- Pulls a centrifuge rotor down onto the motor's taper and, when undone, pushes it off again. Stays in the rotor's hub.
- Datum: the top of the washer it bears on (18 mm outside, 10.5 bore).
- Shaft: M10 x 1.5 stud, reaching 12 mm above the datum.
- Hub: 19 mm bore round the nut, open at the top, 29.9 above the datum.
- Snap ring in that bore: underside at 10.5, inside diameter 16.5. The nut must rise 7.5 before it pushes on the ring.
- Key: 6 mm hex, from above, through a 16.5 mm hole in the lid's knob. Even when raised, the nut must stay below 39.4.
- 5 N m to tighten, about 2.5 kN of pull.
- Wet cleaning, 121 °C.
- 1,000 a year.

One piece has to press down, push up and meet a key well above the stud. So I make it a long shank on a flange, turned from 303 stainless, which cuts freely and resists washing.

The flange is 18.6 mm wide, to turn freely in the 19 mm bore, and 3 mm thick, so it meets the snap ring after 7.5 mm. Three turns of the stud are then still engaged. The 15 mm shank passes the ring. At 31.5 mm tall it brings the socket's mouth just above the hub, and raised it reaches 39.0, still under the limit.

The thread is 15 mm deep in a hole drilled to 19.5, which gives the tap room. The broached socket is 6.1 mm across flats and 6 deep, with a pilot 1 mm deeper for the chips and a countersunk mouth to guide the key.

The part in OpenSCAD (millimetres):

```openscad
// Rotor nut.

$fn = 96;

NUT_D = 15;
NUT_H = 31.5;
NUT_ROUND = 1;
KEY_AF = 6.1;  // socket for a 6 mm hex key
KEY_DEPTH = 6;
KEY_MOUTH = 7.2;
NUT_FLANGE_D = 18.6;
NUT_FLANGE_H = 3;
FLANGE_ROUND = 0.2;
NECK_ROUND = 0.4;
THREAD_D = 10;
THREAD_PITCH = 1.5;
THREAD_L = 15;
TAP_DRILL_L = 19.5;

eps = 0.01;

// Points of an arc about c, from angle a to angle b.
function arc(c, r, a, b, n = 24) =
    [for (i = [0:n]) let (t = a + (b - a) * i / n) c + r * [cos(t), sin(t)]];

// A blind hole from z = 0 upward, ending in the drill's point.
module drilled(d, depth, point = 140) {
    rotate_extrude()
        polygon([
            [0, -eps],
            [d / 2, -eps],
            [d / 2, depth],
            [0, depth + d / 2 / tan(point / 2)]
        ]);
}

NUT_OUTSIDE = concat(
    [[NUT_FLANGE_D / 2, 0]],
    arc([NUT_FLANGE_D / 2 - FLANGE_ROUND, NUT_FLANGE_H - FLANGE_ROUND], FLANGE_ROUND, 0, 90),
    arc([NUT_D / 2 + NECK_ROUND, NUT_FLANGE_H + NECK_ROUND], NECK_ROUND, 270, 180),
    arc([NUT_D / 2 - NUT_ROUND, NUT_H - NUT_ROUND], NUT_ROUND, 0, 90)
);

// Hex socket, from z = 0 upward.
module key_socket() {
    // pilot, with room for the chips; its facets face the flats of the hexagon
    rotate([0, 0, 180 / $fn])
        drilled(KEY_AF, KEY_DEPTH + 1);
    translate([0, 0, -eps]) {
        cylinder(h = KEY_MOUTH / 2 + eps, r1 = KEY_MOUTH / 2 + eps, r2 = 0);
        cylinder(h = KEY_DEPTH + eps, r = KEY_AF / 2 / cos(30), $fn = 6);
    }
}

module nut() {
    difference() {
        rotate_extrude()
            polygon(concat([[0, 0]], NUT_OUTSIDE, [[0, NUT_H]]));
        drilled(THREAD_D - THREAD_PITCH, TAP_DRILL_L);
        translate([0, 0, -eps])
            cylinder(h = THREAD_L + eps, d = THREAD_D);
        translate([0, 0, NUT_H])
            rotate([180, 0, 0])
                key_socket();
    }
}

nut();
```
